Needed: 60 a year of a support for a vehicle's starter battery, low in the engine bay.

- Battery: sealed, 260 mm long, 168 wide and 210 high, with edges rounded to 6 mm, 26 kg.
- Two cross members carry it. They are 50 mm wide, 340 mm apart between centres, with level tops and an M10 thread in the middle of each. The battery lies lengthwise from one toward the other, centred between them.
- A hold-down strap goes over the battery. Its feet come down on the same two bolts.
- From the battery's centre line there are 104 mm to the engine's feet on one side and 125 mm to the hull's frame on the other.
- The battery must not slide sideways.
- Kerb knocks, taken as 3 g. Damp air.

The battery hangs over a gap of 290 mm between the members and must be kept from sliding. One shape does both: a shallow channel with its sides folded up 28 mm. It is 3 mm aluminium, laser-cut with two folds, and left bare, as damp air doesn't trouble it.

The inside is 168.6 mm wide, 0.6 more than the battery. The folds' inner radius is 3 mm, so the battery's rounded edges clear them and it stands flat. Outside it is 174.6 mm, well within the room. At 390 mm long it covers both members fully. The ends stay open for the strap's feet, which share the two bolts through 12 mm holes.

At 3 g the load is 765 N, spread over the battery's 260 mm, and the moment 382 N x (145 - 65) mm = 31 N m. The sides bring the stress to 23 MPa; a flat sheet of that width would see 117 MPa and sag.

The part in CadQuery (millimetres):

```python
"""Battery tray."""

import cadquery as cq

CLEAR = {3: 3.4, 4: 4.5, 5: 5.5, 6: 6.6, 8: 9, 10: 11, 12: 13.5, 16: 17.5}

MEMBER_W = 50
ENGINE_X = (-25, 315)
BATTERY = (260, 168, 210)
TRAY_T = 3
TRAY_LIP = 28

BATTERY_HALF = (ENGINE_X[1] - ENGINE_X[0]) / 2

half = BATTERY[1] / 2 + TRAY_T + 0.3
length = 2 * BATTERY_HALF + MEMBER_W

inside = (
    cq.Workplane("XY", origin=(0, 0, TRAY_T))
    .box(length, 2 * (half - TRAY_T), TRAY_LIP - TRAY_T, centered=(True, True, False))
    .edges("|X and <Z")
    .fillet(TRAY_T)
)

pan = (
    cq.Workplane("XY")
    .box(length, 2 * half, TRAY_LIP, centered=(True, True, False))
    .edges("|X and <Z")
    .fillet(2 * TRAY_T)
    .cut(inside)
    .faces("<Z")
    .workplane(origin=(0, 0, 0))
    .pushPoints([(-BATTERY_HALF, 0), (BATTERY_HALF, 0)])
    .hole(CLEAR[10] + 1)
)

result = pan
```
